In a helicopter's swashplate this is the ring that doesn't turn: three servo links lift and tilt it, and it passes their motion to a spinning inner ring through a 30 x 42 x 7 mm ball bearing. With the bearing's centre as datum, the link balls are centred in its middle plane on a 38 mm radius, at 120° to each other; each ball has a foot 5 mm deep toward the centre and is held by a radial M3 screw, the rear one by a guide pin with the same thread, which runs in an upright slot on the frame and keeps the ring from turning. A link pushes or pulls along the mast with up to 126 N in flight, and 250 N when a servo stalls. The thin bearing must not be pinched, nor rely on adhesive alone, and 20 rings are made a year.

The load changes direction with every turn of the rotor, so the bearing has to be held both ways along the mast. It sits against a 1.5 mm shoulder with a 39.5 mm bore, and a snap ring in a 43.2 mm groove closes the other side. The seat is 42.025 mm: loose enough not to squeeze the thin outer ring, with retaining compound to take up the play.

Three arms, 9 mm wide, end at 33 mm radius, so that a ball on its 5 mm foot lands at 38. Their M3 threads run inward for 7 mm, and the drill's tip stops 3.2 mm short of the bearing's seat. Fillets of 5.5 mm lead the arms into the 48 mm body, which keeps 2.4 mm of wall outside the groove.

7075 keeps the moving mass low and holds small threads well. With its arms the ring isn't round, so it is milled from plate in two set-ups, from above and below; in a third, on a dividing head, the arms' ends are drilled and tapped.

The part in CadQuery (millimetres):

```python
"""Fixed ring."""

from math import hypot, radians, tan
import cadquery as cq

PITCH = {3: 0.5, 4: 0.7, 5: 0.8, 6: 1.0}
THREAD = {3: 7, 4: 9.5}  # depth of blind threads
LEAD = 0.4
BOND = 0.025
SWASH_BEARING = (30, 42, 7)
OUTER_CLIP = (43.2, 1.6, 1.5, -2.3)
FIXED_Z = (-5, 6.5)
FIXED_R = 38
SERVO_ANGLES = (-30, -150, 90)
BALL_STAND = 5


def tapped(x, size):
    """A blind thread from x towards the axis, with the tap drill two pitches deeper."""
    depth, r = THREAD[size], (size - PITCH[size]) / 2
    floor = depth + 2 * PITCH[size]
    return (
        cq.Workplane("XY")
        .polyline([
            (x, 0),
            (x, size / 2),
            (x - depth, size / 2),
            (x - depth, r),
            (x - floor, r),
            (x - floor - r / tan(radians(59)), 0),
        ])
        .close()
        .revolve(360, (0, 0), (1, 0))
    )


seat, width, ear, (low, top) = SWASH_BEARING[1] + BOND, SWASH_BEARING[2], FIXED_R - BALL_STAND, FIXED_Z

# ring with three ears
part = cq.Workplane("XY").workplane(offset=low).circle(SWASH_BEARING[1] / 2 + 3).extrude(top - low)
arm = cq.Workplane("XY").workplane(offset=low).center(ear / 2, 0).rect(ear, 9).extrude(top - low)
for angle in SERVO_ANGLES:
    part = part.union(arm.rotate((0, 0, 0), (0, 0, 1), angle))
part = (
    part.edges("|Z")
    .filter(lambda e: hypot(e.Center().x, e.Center().y) < ear - 1 and abs(e.Center().y) > 1)
    .fillet(5.5)
)

# bearing seat with its shoulder, clip groove and lead-in
shoulder, groove = SWASH_BEARING[1] / 2 - 1.25, OUTER_CLIP[0] / 2
bore = (
    cq.Workplane("XZ")
    .polyline([
        (0, low),
        (shoulder, low),
        (shoulder, -width / 2),
        (seat / 2, -width / 2),
        (seat / 2, width / 2),
        (groove, width / 2),
        (groove, width / 2 + OUTER_CLIP[1]),
        (seat / 2, width / 2 + OUTER_CLIP[1]),
        (seat / 2, top - LEAD),
        (seat / 2 + LEAD, top),
        (0, top),
    ])
    .close()
    .revolve(360, (0, 0), (0, 1))
)
part = part.cut(bore)

for angle in SERVO_ANGLES:
    part = part.cut(tapped(ear, 3).rotate((0, 0, 0), (0, 0, 1), angle))

result = part
```
